Design the head that closes the rod end of an electric cylinder. Measured forward from the barrel's end face, the customer's mounting plane is at 24 mm, with a 30 mm centring hole. The barrel is 46 mm square with a 32 mm bore, and has sensor slots and hinge channels that must stay open at this end. Four M6 screws on a 32.5 mm square hold the head; their 9.8 mm necks start at 2.7 mm, and their hexagons at 14.2 mm. A 20 mm rod slides through in a bush 23 mm outside and 30 mm long, which takes 420 N sideways. There is also a wiper, 26 x 4 mm, and a buffer, 27.8 mm across and 5 mm thick with a 29 mm bead, through which the piston may push with 3,200 N. It works in dust, and 400 are made a year.

The outline matches the barrel, slots included, so I start from a slice of solid 6061 extrusion and turn it from both sides. A 31.94 mm spigot centres it in the bore. The flange is 14 mm thick, 0.2 mm short of the hexagons, so the screws bear on the floors of 10.1 mm counterbores. Beyond preload, each floor takes 800 N on 43 mm², or 18 MPa.

The 32.5 mm boss stops at 23.5 mm, half a millimetre short of the mounting plane, so the mounting seats on the screw ends and not on the boss. A 29.9 mm pilot follows for 5 mm. The nose then tapers and ends at 34.5 mm, which gives room for the full bush and the wiper groove ahead of it. The wall outside that groove is only about 1.1 mm. The bush ends flush with the buffer's seat and helps to back the buffer. An undercut at the seat's floor holds the bead.

The part in CadQuery (millimetres):

```python
"""Front head. Z = 0 is the barrel's end face; forward is -Z, and the spigot enters the barrel along +Z."""

import cadquery as cq

LEAD_IN, EDGE = 0.5, 0.3
BODY, BODY_R = 46, 6
TIE_SQUARE = 32.5
CHANNEL_MOUTH, CHANNEL_W, CHANNEL_DEPTH = 12, 13.5, 3
SLOT_MOUTH, SLOT_W, SLOT_DEPTH, SLOT_OFFSET = 5, 6.5, 4.6, 6.5  # T-slot for cylinder sensors
SLOT_LIP, SLOT_R = 1.2, 0.3
BORE = 32
SPIGOT_D, SPIGOT_L = BORE - 0.06, 5
BUFFER_SEAT_D, BUFFER_SEAT_L, UNDERCUT_D, UNDERCUT_W = 28, 3, 29.2, 1.5
FRONT_FLANGE, BOSS_D, BOSS_END = 14, 32.5, 23.5
PILOT_D, PILOT_END = 29.9, 28.5  # ISO 15552 size 32: B = 30 d11
NOSE_D, NOSE_END = 28, 34.5
NECK_HOLE, NECK_SINK, SHANK_HOLE = 10.1, 11.3, 6.4  # the head screws bear on the floors of counterbores
BUSH_D = 23
BUSH_L = 30
BUSH_END = BUSH_L + BUFFER_SEAT_L - SPIGOT_L
THROAT_D = 20.5
WIPER_D, WIPER_W, WIPER_MOUTH, WIPER_LIP = 26, 4, 24, 1  # groove
TIES = [(a * TIE_SQUARE / 2, b * TIE_SQUARE / 2) for a, b in ((1, 1), (-1, 1), (-1, -1), (1, -1))]


def turned(*corners):
    """A solid revolved about Z, from (diameter, z) corners."""
    return (
        cq.Workplane("XZ")
        .polyline([(d / 2, z) for d, z in corners])
        .close()
        .revolve(360, (0, 0), (0, 1))
    )


def plain_flange():
    return cq.Workplane("XY").rect(BODY, BODY).extrude(-FRONT_FLANGE).edges("|Z").fillet(BODY_R)


def slotted_flange():
    """Channels for a mid-body hinge above and below, and a sensor slot in each side."""
    channel = (
        cq.Workplane("XY")
        .moveTo(0, BODY / 2)
        .rect(CHANNEL_MOUTH, 2 * CHANNEL_DEPTH)
        .extrude(-FRONT_FLANGE)
        .moveTo(0, BODY / 2 - (CHANNEL_DEPTH + SLOT_LIP) / 2)
        .rect(CHANNEL_W, CHANNEL_DEPTH - SLOT_LIP)
        .extrude(-FRONT_FLANGE)
    )
    slot = (
        cq.Workplane("XY")
        .moveTo(-BODY / 2, SLOT_OFFSET)
        .rect(2 * SLOT_DEPTH, SLOT_MOUTH)
        .extrude(-FRONT_FLANGE)
        .moveTo(-BODY / 2 + (SLOT_DEPTH + SLOT_LIP) / 2, SLOT_OFFSET)
        .rect(SLOT_DEPTH - SLOT_LIP, SLOT_W)
        .extrude(-FRONT_FLANGE)
    )
    flange = plain_flange()
    for turn in (0, 180):
        for groove in (channel, slot):
            flange = flange.cut(groove.rotate((0, 0, 0), (0, 0, 1), turn))
    return (
        flange.edges("|Z")
        .filter(lambda e: min(abs(e.Center().x), abs(e.Center().y)) < TIE_SQUARE / 2)
        .fillet(SLOT_R)
    )


seat_floor = SPIGOT_L - BUFFER_SEAT_L

# spigot, boss, pilot and nose
core = turned(
    (0, SPIGOT_L),
    (SPIGOT_D - 2 * LEAD_IN, SPIGOT_L),
    (SPIGOT_D, SPIGOT_L - LEAD_IN),
    (SPIGOT_D, -FRONT_FLANGE),
    (BOSS_D, -FRONT_FLANGE),
    (BOSS_D, LEAD_IN - BOSS_END),
    (BOSS_D - 2 * LEAD_IN, -BOSS_END),
    (PILOT_D, -BOSS_END),
    (PILOT_D, -PILOT_END),
    (NOSE_D, LEAD_IN - NOSE_END),
    (NOSE_D - 2 * LEAD_IN, -NOSE_END),
    (0, -NOSE_END),
)

# buffer seat, bush, throat and wiper groove
bore = turned(
    (0, SPIGOT_L),
    (BUFFER_SEAT_D + 2 * EDGE, SPIGOT_L),
    (BUFFER_SEAT_D, SPIGOT_L - EDGE),
    (BUFFER_SEAT_D, seat_floor + UNDERCUT_W),
    (UNDERCUT_D, seat_floor + UNDERCUT_W),
    (UNDERCUT_D, seat_floor),
    (BUSH_D + 2 * LEAD_IN, seat_floor),
    (BUSH_D, seat_floor - LEAD_IN),
    (BUSH_D, -BUSH_END),
    (THROAT_D, -BUSH_END),
    (THROAT_D, WIPER_LIP + WIPER_W - NOSE_END),
    (WIPER_D, WIPER_LIP + WIPER_W - NOSE_END),
    (WIPER_D, WIPER_LIP - NOSE_END),
    (WIPER_MOUTH, WIPER_LIP - NOSE_END),
    (WIPER_MOUTH, EDGE - NOSE_END),
    (WIPER_MOUTH + 2 * EDGE, -NOSE_END),
    (0, -NOSE_END),
)

result = (
    slotted_flange()
    .union(core)
    .cut(bore)
    .copyWorkplane(cq.Workplane("YX", origin=(0, 0, -FRONT_FLANGE)))
    .pushPoints(TIES)
    .cboreHole(SHANK_HOLE, NECK_HOLE, NECK_SINK, FRONT_FLANGE)
)
```
